- Spreads the water that enters a sand filter from the valve above, so that it doesn't dig a hole in the sand. In backwash the water leaves past this part, and the sand must not.
- Datum: roof of the valve's hub, on its axis; depths run downward in mm.
- The hub is a round well, 54 across. Its roof has a 4 mm pilot hole, 14.5 deep, on the axis.
- The valve's underside round the well lies at 35.
- Sand surface: at 108 at rest, rising to about 50 in backwash.
- A wall stands 58 from the axis on one side.
- Flow: up to 8.5 m³/h down, 5 m³/h up. Forces are a few newtons.
- Chlorinated water, 35 °C. 30,000 a year.

A disc under the well turns the water sideways. It is 96 mm across, so it covers the 54 mm well and still leaves 10 mm to the wall.

Its top lies at 43 mm, about 7 mm above the risen sand. That leaves an 8 mm gap under the valve. At the well's edge the gap has about 1,250 mm² between the ribs, so 8.5 m³/h passes at 1.9 m/s, and the speed falls toward the rim.

The disc hangs on an 18 mm stalk from the hub's roof. The stalk is cored from below, and its 3 mm end takes one 4.8 mm tapping screw. Six ribs stiffen the 3 mm disc and end 0.5 mm short of the valve's underside.

PP stands chlorinated water, and the loads are small. Ribs and bore all lie along the stalk, so a plain two-part injection mould makes it.

CAD program (OpenSCAD, mm):

```openscad
// Distributor. z runs up from the ground under the filter; the hub's roof, from which the brief measures down, lies at z = 311.

$fn = 192;
eps = 0.01;

DRAFT = 0.6;
SLOPE = tan(DRAFT);
WALL = 4;  // under water pressure
THIN = 3;  // and elsewhere
SCREW_CLEAR = 5.4;
DECK = 315;
SECTORS = 6;
FLOOR_Z = 279;

// distributor
DISC_D = 96;
DISC_Z = 265;
STALK_D = 18;

// A round boss or cored hole, d across at z0.
module post(d, z0, z1) {
    translate([0, 0, z0])
        cylinder(h = z1 - z0, r1 = d / 2, r2 = d / 2 - (z1 - z0) * SLOPE);
}

r = STALK_D / 2;
top = DECK - WALL;
x0 = r - 1;
x1 = DISC_D / 2 - 2;

module ribs() {
    size = [x1 - x0, 2.2];
    h = FLOOR_Z - THIN - 0.5 - (DISC_Z + 1);
    narrowing = 2 * h * SLOPE;
    for (i = [0 : SECTORS - 1])
        rotate(180 / SECTORS + i * 360 / SECTORS)
            translate([(x0 + x1) / 2, 0, DISC_Z + 1])
                linear_extrude(height = h, scale = [1 - narrowing / size[0], 1 - narrowing / size[1]])
                    square(size, center = true);
}

// It hangs close under the valve's hub and spreads the water; in backwash its rim is the outlet, 65 mm above the sand's surface at rest
module distributor() {
    difference() {
        union() {
            post(DISC_D, DISC_Z, DISC_Z + THIN);
            post(STALK_D, DISC_Z, top);
            ribs();
        }
        post(STALK_D - 2 * THIN, DISC_Z - eps, top - THIN);
        post(SCREW_CLEAR, top - THIN - eps, top + eps);
    }
}

distributor();
```
